This is the main body of a robot arm's front forearm, 20 a year. It continues a link 62 mm square. All lengths are from the wrist axis, which crosses it: its rear end is 156 mm behind, where a 6 mm plate for the roll spindle is welded in. A 42.3 mm square motor, 48 mm long, lies crosswise about 95 mm behind, goes in from one side, and drives the wrist by a belt 19 mm off centre towards the other side. The belt must be hooked on and its tension felt after assembly. The wrist's two cheeks stand 56 mm apart inside, and sweep a radius of 29.5 mm round the axis. Between them side plates, 54 mm over their outer faces, carry the wrist's bearings, and need a top and a bottom as far as 15 mm ahead. A 5 mm pin is driven into the belt's pulley from below, 9 mm off centre. The bending moment at the rear is about 4 N m.

A channel suits this: three closed sides, and one open for the motor. I laser-cut 1.5 mm 5052-H32 and bend it twice to 62 mm square; the second bend needs a gooseneck punch. Bending stress at 4 N m is under 2 MPa even when the link has rolled onto its weaker side (4,000 × 41 / 114,000), so the gauge is chosen for welding and handling.

The full width ends 34 mm behind the wrist axis, which clears the cheeks' sweep by 4.5 mm. From there the two flanges run on as tongues, 54 mm wide, to 15 mm ahead. They form the nose's top and bottom out of the same sheet, so no weld crosses the link where the wrist's load comes in.

A 36 × 8 mm slot in the underside lies below the belt. A hook or thin rod reaches it there with the motor in place. A 6.5 mm hole passes the pulley's pin. Three 3.4 mm holes in the top take cable ties.

The part in CadQuery (millimetres):

```python
"""Front forearm. A channel that is open on its inner side, toward -x; its flanges run on as the top and the bottom of the nose.

x and z are from the link's axis, with z up. y is from the elbow axis: the wrist axis lies at y = -325, and ahead is toward -y.
"""

import math
import cadquery as cq

FOREARM = 325  # elbow axis to wrist centre
SHEET, BEND_R = 1.5, 1.5  # one gauge for base and links, and the inside of its bends
TIE_HOLE = 3.4
FORE = 62
SEAM = (-167, -169)
FRONT_TIE_HOLES = [(-16, -186), (-16, -271), (15, -271)]
BODY_FRONT_Y = -291
NOSE_W, NOSE_L, NOSE_CHAMFER = 54, 31, 16
BELT_PITCH = 3
BELT_TEETH = 100
PULLEY_TEETH = 56
PINION_TEETH = 14
J5_PIN = (5, 24)
J5_PIN_X = 9
PLATE_TRAVEL = (-4.5, 1.5)
BELT_WINDOW = (36, 8)
BELT_WINDOW_X = 18.5
ROOM = FORE / 2 - SHEET  # half the inside of the forearm


def pitch_radius(teeth):
    return teeth * BELT_PITCH / (2 * math.pi)


def belt_centres():
    """The distance between the pulleys at which the belt is taut."""
    large, small = pitch_radius(PULLEY_TEETH), pitch_radius(PINION_TEETH)
    distance = BELT_TEETH * BELT_PITCH / 3
    for _ in range(8):
        lean = math.asin((large - small) / distance)
        distance = (BELT_TEETH * BELT_PITCH - math.pi * (large + small) - 2 * lean * (large - small)) / (2 * math.cos(lean))
    return distance


BELT_CENTRES = belt_centres()
J5_MOTOR_Y = BELT_CENTRES - FOREARM


def block(xs, ys, zs):
    """A box between two values on each axis."""
    size = [abs(b - a) for a, b in (xs, ys, zs)]
    return cq.Workplane("XY").box(*size).translate((sum(xs) / 2, sum(ys) / 2, sum(zs) / 2))


def both(half):
    return -half, half


NOSE_TIP = -FOREARM - NOSE_L

half = FORE / 2
outer_r = BEND_R + SHEET
link = (
    cq.Workplane("XZ", origin=(0, SEAM[1], 0))
    .moveTo(-half, half)
    .lineTo(half - outer_r, half)
    .tangentArcPoint((half, half - outer_r), relative=False)
    .lineTo(half, -half + outer_r)
    .tangentArcPoint((half - outer_r, -half), relative=False)
    .lineTo(-half, -half)
    .lineTo(-half, -ROOM)
    .lineTo(ROOM - BEND_R, -ROOM)
    .tangentArcPoint((ROOM, -ROOM + BEND_R), relative=False)
    .lineTo(ROOM, ROOM - BEND_R)
    .tangentArcPoint((ROOM - BEND_R, ROOM), relative=False)
    .lineTo(-half, ROOM)
    .close()
    .extrude(SEAM[1] - BODY_FRONT_Y)
)

for side in (-1, 1):
    link = link.union(block(both(NOSE_W / 2), (NOSE_TIP + NOSE_CHAMFER, BODY_FRONT_Y), (side * ROOM, side * half)))

tie_holes = (
    cq.Workplane("XY", origin=(0, 0, half))
    .pushPoints(FRONT_TIE_HOLES)
    .circle(TIE_HOLE / 2)
    .extrude(-SHEET)
)
pin_hole = (  # for the pulley's pin
    cq.Workplane("XY", origin=(J5_PIN_X, -FOREARM, -half))
    .circle((J5_PIN[0] + 1.5) / 2)
    .extrude(SHEET)
)
belt_window = (  # the belt is hooked on and its tension tried through this
    cq.Workplane("XY", origin=(BELT_WINDOW_X, J5_MOTOR_Y + sum(PLATE_TRAVEL) / 2, -half))
    .slot2D(*BELT_WINDOW, angle=90)
    .extrude(SHEET)
)
link = link.cut(tie_holes).cut(pin_hole).cut(belt_window)

result = link
```
